Four screws raise a robot's load plate, and on each a nut pushes up a hollow ram. The screw is Tr20 x 4 and turns at 150 rpm for 4 s at a time. Normally the four share 300 kg, but a warped rack can put 3 kN on one. The ram is 40 mm outside and 24 inside, with three M4 threads 8 deep on a 32 circle in its lower face. Around the nut is a tube of 48 bore. At the top of its travel the nut must stop against a step in that tube, 44 bore. When fully down, the room below the ram's face is 17 mm. The screw is greased through the ram. The yearly need is 400.

A nut that slides under load on a steel screw wants a bearing metal, so this one is phosphor bronze. Pilot, bore and thread are turned in one chucking, so the ram stands true to the screw.

The thread is 24 long, six turns. With 2 mm of flank on an 18 mm pitch circle that is π x 18 x 2 x 6 = 679 mm², or 4.4 MPa with all 3 kN on one nut. Of the 24, 8 lie in a pilot of 23.96 inside the ram, which adds thread without using room below.

The collar is 16 high, leaving 1 mm beneath it, and 47.8 across. It passes down the tube, and its rim meets the 44 step as the upper stop. Three M4 screws come from below, their heads sunk in 8 mm bores 10 deep. The load presses nut and ram together; the screws keep them so, and their grip keeps the nut from turning with the screw. At 3 kN and a friction of 0.1 the thread drags at the nut with 4.7 N m, and the load alone would hold it with barely more, 4.9 N m, so they must be tight.

The model, in OpenSCAD:

```openscad
// Lift nut.

$fn = 96;

CLEAR_M4 = 4.5;  // ISO 273 medium
HEAD_BORE_M4 = 8;  // seats for ISO 4762 heads
FIT = 0.04;  // comes off each spigot and running shaft
SCREW_D = 20;
NUT_D = 48;
NUT_H = 16;
RAM_BORE = 24;
RAM_CIRCLE = 32;
NUT_SEAT = 10;

SPIGOT_H = 8;
CHAMFER = 0.5;
eps = 0.01;

module ram_holes() {
    for (k = [0:2])
        rotate([0, 0, 45 + 120 * k])
            translate([RAM_CIRCLE / 2, 0, 0])
                children();
}

module lift_nut() {
    bore_r = SCREW_D / 2;
    nut_r = NUT_D / 2 - 0.1;
    spigot_r = (RAM_BORE - FIT) / 2;
    top = NUT_H + SPIGOT_H;

    rotate_extrude()
        polygon([
            [bore_r, 0],
            [nut_r - CHAMFER, 0],
            [nut_r, CHAMFER],
            [nut_r, NUT_H - CHAMFER],
            [nut_r - CHAMFER, NUT_H],
            [spigot_r, NUT_H],
            [spigot_r, top - CHAMFER],
            [spigot_r - CHAMFER, top],
            [bore_r, top]
        ]);
}

difference() {
    lift_nut();
    ram_holes() {
        translate([0, 0, -eps])
            cylinder(d = CLEAR_M4, h = NUT_H + 2 * eps);
        translate([0, 0, -eps])
            cylinder(d = HEAD_BORE_M4, h = NUT_SEAT + eps);
    }
}
```
